A power strip needs a board for its surge parts, 300,000 a year, used dry. It carries three stacks, one for each pair of conductors. A stack is two varistors with a thermal fuse taped between them: 12 mm thick, 16.1 mm wide. Varistor legs are 7.5 mm apart and 3.6 mm to either side of the fuse; all legs are 0.8 mm thick, and the fuse's rear leg can be bent. Datum: midway between two locating ribs of the case. These ribs are 1.3 mm thick at y 0 and reach in to x ±17.4. Ledges support the board beyond x ±15.3, at y 0 and y -26.9, and a rib over the latter comes down close to its top. The room spans x ±19.5 and y -28.8 to 6.9, with 2.2 mm below. Three 16 AWG leads arrive from the +y side. Mains nets need 2.5 mm between them.

Three 12 mm stacks side by side at 12.4 mm pitch take 36.8 mm, so the board is 38 mm wide and leaves 0.5 mm to each side of its room. It is 33.5 mm long, enough to rest on both pairs of ledges.

The material is 1.6 mm FR4 with copper on one side, etched, drilled and wave soldered. One copper side is the cheapest build and solders all the stacks' legs in a single pass.

Leg holes are 1 mm for 0.8 mm legs. Each fuse's rear hole lies 9.6 mm behind the stack's middle, 5.85 mm beyond the varistors' rear legs, which leaves room for tracks between different nets. Three 1.75 mm holes for the leads lie behind the stacks, on the side where the wires arrive.

A 1.8 mm wide notch in each side edge takes a locating rib and fixes the board lengthwise, without screws.

The model, in CadQuery:

```python
"""Surge board.

The origin is the middle of its underside, 11 mm to the -y side of the brief's datum.
BOARD_X, BOARD_Y, HOLD_YS, STACK_XS, STACK_Y, DISC_XS and PADS are places in the case's own axes, where the datum lies at x 3, y 66.
"""

import cadquery as cq

BOARD_W = 38
BOARD_L = 33.5
BOARD_T = 1.6
BOARD_X = 3
BOARD_Y = 55
HOLD_YS = (39.1, 66)
KEY = 1.7
NOTCH = 1.8
DISC_T = 4.2
FUSE_T = 3
LEG_HOLE = 1
LEG_Y = 3.75
FUSE_LEG_Y = 9.6
STACK_XS, STACK_Y, SIDE = [2.5 + i * 12.4 for i in (-1, 0, 1)], 48.4, (DISC_T + FUSE_T) / 2
DISC_XS = [x + way * SIDE for x in STACK_XS for way in (-1, 1)]
PAD_HOLE, PADS = 1.75, {"L": (4.9, 63.1), "G": (-3.7, 62.7), "N": (8, 68.7)}  # for the leads

legs = [(x, y) for x in DISC_XS for y in (-LEG_Y, LEG_Y)] + [(x, y) for x in STACK_XS for y in (-LEG_Y, FUSE_LEG_Y)]
board = (
    cq.Workplane("XY")
    .rect(BOARD_W, BOARD_L)
    .extrude(BOARD_T)
    .pushPoints([(way * BOARD_W / 2, HOLD_YS[1] - BOARD_Y) for way in (-1, 1)])
    .slot2D(2 * KEY + NOTCH, NOTCH)
    .cutBlind(BOARD_T)
    .pushPoints([(x - BOARD_X, y - BOARD_Y) for x, y in PADS.values()])
    .circle(PAD_HOLE / 2)
    .cutBlind(BOARD_T)
    .pushPoints([(x - BOARD_X, STACK_Y + y - BOARD_Y) for x, y in legs])
    .circle(LEG_HOLE / 2)
    .cutBlind(BOARD_T)
)

result = board
```
